- One of two eyes by which an air tank is hoisted upright.
- Stands on the tank's top dome, outside radius 958.5 mm, on a line through the dome's centre, 20 degrees from the tank's axis.
- The sling pulls with 8.5 kN, twice the weight allowed for, at 30 degrees from plumb toward the axis. That is 50 degrees from the lug's own centre line, always in the plane through the tank's axis.
- Takes a shackle with a 28.6 mm pin and a 43 mm jaw.
- The dome is only 7.94 mm thick, so the load should be spread.
- Indoors, damp air; 1,000 a year.

Since the pull stays in one plane, a flat plate on edge in that plane takes it without bending sideways. I cut it with plasma from 19.05 mm P355, the same kind of steel as a pressure dome, so the two weld well.

The hole is 32 mm, 3.4 mm over the pin. It has 20 mm of metal round it, so the section beside it carries 8,500 / (2 × 20 × 19.05) = 11 MPa. The steel of the lug is hardly worked; the dome beneath is the concern.

That is why the foot is 120 mm long and the eye's centre only 36 mm above the dome. The tipping moment is 8,500 × sin 50° × 36 = 234 N m, spread along the whole foot. The foot's edge is cut to the dome's curve, so the weld has no gap to fill. The sides run straight from the foot to the round of the eye.

The model, in build123d:

```python
"""Lifting lug. Its foot follows the head's crown, which passes through the origin."""

from math import acos, atan2, degrees, hypot, sqrt
from build123d import *

IN = 25.4
TANK_R = 21 * IN
WALL = 7.94  # 5/16 in plate
EYE_T = 19.05
EYE_FOOT, EYE_H, EYE_R, EYE_HOLE = 120, 36, 36, 32


def two_arcs(a, b):
    """Large radius, small radius and the large arc's half angle of the oval that stands for an ellipse."""
    c = hypot(a, b)
    return c * (c + a - b) / (2 * b), c * (c - a + b) / (2 * a), degrees(atan2(b, a))


BORE_R = TANK_R - WALL
DISH = BORE_R / 2  # 2:1 head
CROWN_R, KNUCKLE_R, CROWN_ANGLE = two_arcs(BORE_R, DISH)

toe, crown = EYE_FOOT / 2, CROWN_R + WALL
drop = crown - sqrt(crown**2 - toe**2)
tangent = degrees(acos(EYE_R / hypot(toe, EYE_H + drop)) - atan2(EYE_H + drop, toe))
with BuildPart() as lug:
    with BuildSketch():
        with BuildLine():
            foot = ThreePointArc((toe, -drop), (0, 0), (-toe, -drop))
            top = CenterArc((0, EYE_H), EYE_R, tangent, 180 - 2 * tangent)
            Line(foot @ 0, top @ 0)
            Line(foot @ 1, top @ 1)
        make_face()
        with Locations((0, EYE_H)):
            Circle(EYE_HOLE / 2, mode=Mode.SUBTRACT)
    extrude(amount=EYE_T / 2, both=True)

result = lug.part
```
